- Ties together the free ends of two posts on which a drone's folding propeller blades turn.
- Datum: rotor axis, at the top of the blades' upper washers.
- Posts: 13.94 in diameter, at x ±32, each axis within a circle of 0.03 diameter; they end 2 above the datum with a 0.3 chamfer, and are tapped M6.
- The plate must seat on the posts alone. A block between them, 29 × 26, ends 0.3 below the datum.
- The blades' washers, 26 across, must be kept in place.
- Four hub screws with 7 mm heads, at x ±9, y ±17, must stay reachable from above.
- Each blade pulls outward with 4.6 kN at top speed, 4,350 rpm.
- It spins, so it must be balanced. Spray and grit.
- 8,000 a year.

The posts try to spread, so this is a tension strap with two accurate sockets. It is laser-cut from 5 mm 6061-T6, 90 × 26 with round ends. That width covers the washers, and leaves 0.5 to the hub screws' heads.

A plain screw hole would leave the pull to the screws. Instead each post's head enters a 14 mm counterbore, 2 deep, and the M6 screws only hold the plate down. If the plate took a blade's whole pull, the section through the counterbore, 83 mm², would see 4,600 / 83 = 55 MPa, and the counterbore's edge, of which the post's chamfer leaves 1.7 to bear, 4,600 / (14 × 1.7) = 193 MPa. 6061-T6 yields at 240 MPa or more. In fact the post's root shares it.

The play is 0.06. Both counterbores are therefore milled in one set-up, each axis within a circle of 0.03 diameter, like the posts'. Together these use up the whole play and leave none for size: every plate fits every hub only if the counterbores measure 14.00 to 14.03 and no post is over 13.94. Both limits must stand on the drawings.

An 8 mm centre hole and two 12 × 8 slots are cut symmetrically, which keeps the balance. The plate is tumbled.

The model, in build123d:

```python
"""Hub top plate. Ties the two posts, whose heads fit its counterbores."""

from build123d import *

PIVOT_R = 32
PIVOT_D = 14
PIVOT_THREAD = 6
POST_PILOT = 2
HUB_W = 26
TOP_PLATE_T = 5

with BuildPart() as part:
    with BuildSketch():
        SlotCenterToCenter(2 * PIVOT_R, HUB_W)
        Circle(4, mode=Mode.SUBTRACT)
        with GridLocations(2 * PIVOT_R, 0, 2, 1):
            Circle(PIVOT_THREAD / 2 + 0.15, mode=Mode.SUBTRACT)
        with GridLocations(30, 0, 2, 1):
            SlotOverall(12, 8, mode=Mode.SUBTRACT)
    extrude(amount=TOP_PLATE_T)
    with BuildSketch():
        with GridLocations(2 * PIVOT_R, 0, 2, 1):
            Circle(PIVOT_D / 2)
    extrude(amount=POST_PILOT, mode=Mode.SUBTRACT)

result = part.part
```
